This part is the floor of a small walking robot's body. Two legs hang under it and turn on vertical servo shafts. Distances run back from the chest panel's front face, and sideways from the centre line.
- Chest panel: 3 mm thick, two tabs 24 mm wide, centred 18 mm either side and 1.5 mm back.
- Rear panel: a tenon 10 x 3 mm, 24.5 mm back.
- Servo shafts: 22 mm either side, 21.9 mm back. Each has a 20 mm disc horn above this part, with a 6.9 mm hub reaching 3 mm down and four M2 holes on a 15 mm circle. The servo's cap turns 3.8 mm below the disc's underside and sweeps an 8.7 mm radius.
- Battery case: an M3 insert on the centre line, 32 mm back, in a foot 9 mm wide.
- Servo plugs, 2.6 x 8 mm, must pass up behind the rear panel.
- Load: 20 N down on the chest panel.
- 400 a year, used indoors.

The 20 N acts 20.4 mm ahead of the shafts, so the part bends under 408 N mm. I cut it by laser from 3 mm MDF. Across the two hub holes it has (80 − 14.2) × 3² / 6 = 99 mm³, which gives 4.1 MPa, far below what MDF bears.

Three millimetres also leaves 0.8 mm above the turning servo caps. These sweep under the horn bolts, so the bolt holes are countersunk from below and the heads lie flush. The battery case's screw is countersunk the same way.

The hubs get 7.1 mm holes, and the tab and tenon slots have 0.25 mm of play. The outline is 80 x 45 mm and starts 2.5 mm ahead of the chest, so that wood closes round the tabs. Two slots of 6 x 11 mm, 9 mm either side and 34 mm back, pass the servo plugs and miss the battery case's foot.

CAD program (FreeCAD, mm):

```python
"""Base plate."""

import math

import FreeCAD as App
import Part
from FreeCAD import Vector

SHEET = 3                                   # MDF, painted red before it is cut
SLOT_PLAY = 0.25
M3_HOLE = 3.2
M2_HOLE = 2.2
CHEST_W = 80
TAB_W, TAB_X = 24, 18
SPACER_L = 20
BASE_FRONT = -2.5
BASE_L, BASE_R = 45, 5
LEAD_SLOT_W, LEAD_SLOT_L, LEAD_SLOT_X, LEAD_SLOT_Y = 6, 11, 9, 34   # passes the servo plugs
STRUT_W = 10
HIP_X = 22
LEG_Y = 2                                   # front face, behind the chest's
SERVO_L = 22.6
SHAFT_IN = 5.7
HUB_HOLE = 7.1
DISC_PCD = 15
DISC_BOLTS = 4
STAY_Y = 32
CSK_D = 6.72
CSK_M2 = 4.48
LEFT, RIGHT = -1, 1                         # as seen from the front
SIDES = (LEFT, RIGHT)
HIP_Y = LEG_Y + SHEET + SERVO_L - SHAFT_IN  # the hip servo's case bears on the leg plate's back
REAR_BACK_Y = SHEET + SPACER_L + SHEET
STRUT_Y = REAR_BACK_Y - SHEET / 2
DISC_ANGLES = [math.radians((k + 0.5) * 360 / DISC_BOLTS) for k in range(DISC_BOLTS)]
DISC_HOLES = [Vector(math.cos(a), math.sin(a), 0) * (DISC_PCD / 2) for a in DISC_ANGLES]
HIP_TIES = [(s * HIP_X + hole.x, HIP_Y + hole.y) for s in SIDES for hole in DISC_HOLES]


def rect_slot(x, y, width, length):
    """Rectangular cutter through the sheet, centred on x, y."""
    return Part.makeBox(width, length, SHEET, Vector(x - width / 2, y - length / 2, 0))


def lead_slot(x, y):
    """Round-ended cutter through the sheet, long in y."""
    r = LEAD_SLOT_W / 2
    h = LEAD_SLOT_L / 2 - r
    a, b = Vector(x + r, y - h, 0), Vector(x + r, y + h, 0)
    c, d = Vector(x - r, y + h, 0), Vector(x - r, y - h, 0)
    wire = Part.Wire([
        Part.LineSegment(a, b).toShape(),
        Part.Arc(b, Vector(x, y + h + r, 0), c).toShape(),
        Part.LineSegment(c, d).toShape(),
        Part.Arc(d, Vector(x, y - h - r, 0), a).toShape(),
    ])
    return Part.Face(wire).extrude(Vector(0, 0, SHEET))


def countersunk_hole(x, y, hole_d, csk_d):
    """Cutter through the sheet with a 90 degree countersink in the underside."""
    hole = Part.makeCylinder(hole_d / 2, SHEET, Vector(x, y, 0))
    sink = Part.makeCone(csk_d / 2, hole_d / 2, (csk_d - hole_d) / 2, Vector(x, y, 0))
    return hole.fuse(sink)


plate = Part.makeBox(CHEST_W, BASE_L, SHEET, Vector(-CHEST_W / 2, BASE_FRONT, 0))
back_corners = [e for e in plate.Edges
                if abs(e.CenterOfMass.z - SHEET / 2) < 0.01
                and abs(e.CenterOfMass.y - (BASE_FRONT + BASE_L)) < 0.01]
plate = plate.makeFillet(BASE_R, back_corners)

cutters = [rect_slot(s * TAB_X, SHEET / 2, TAB_W + SLOT_PLAY, SHEET + SLOT_PLAY) for s in SIDES]
cutters.append(rect_slot(0, STRUT_Y, STRUT_W + SLOT_PLAY, SHEET + SLOT_PLAY))
cutters += [lead_slot(s * LEAD_SLOT_X, LEAD_SLOT_Y) for s in SIDES]
cutters += [Part.makeCylinder(HUB_HOLE / 2, SHEET, Vector(s * HIP_X, HIP_Y, 0)) for s in SIDES]
cutters += [countersunk_hole(x, y, M2_HOLE, CSK_M2) for x, y in HIP_TIES]   # flush over the servos' gear caps
cutters.append(countersunk_hole(0, STAY_Y, M3_HOLE, CSK_D))        # screwed up into the battery case

result = plate.cut(cutters).removeSplitter()
Part.show(result)
```
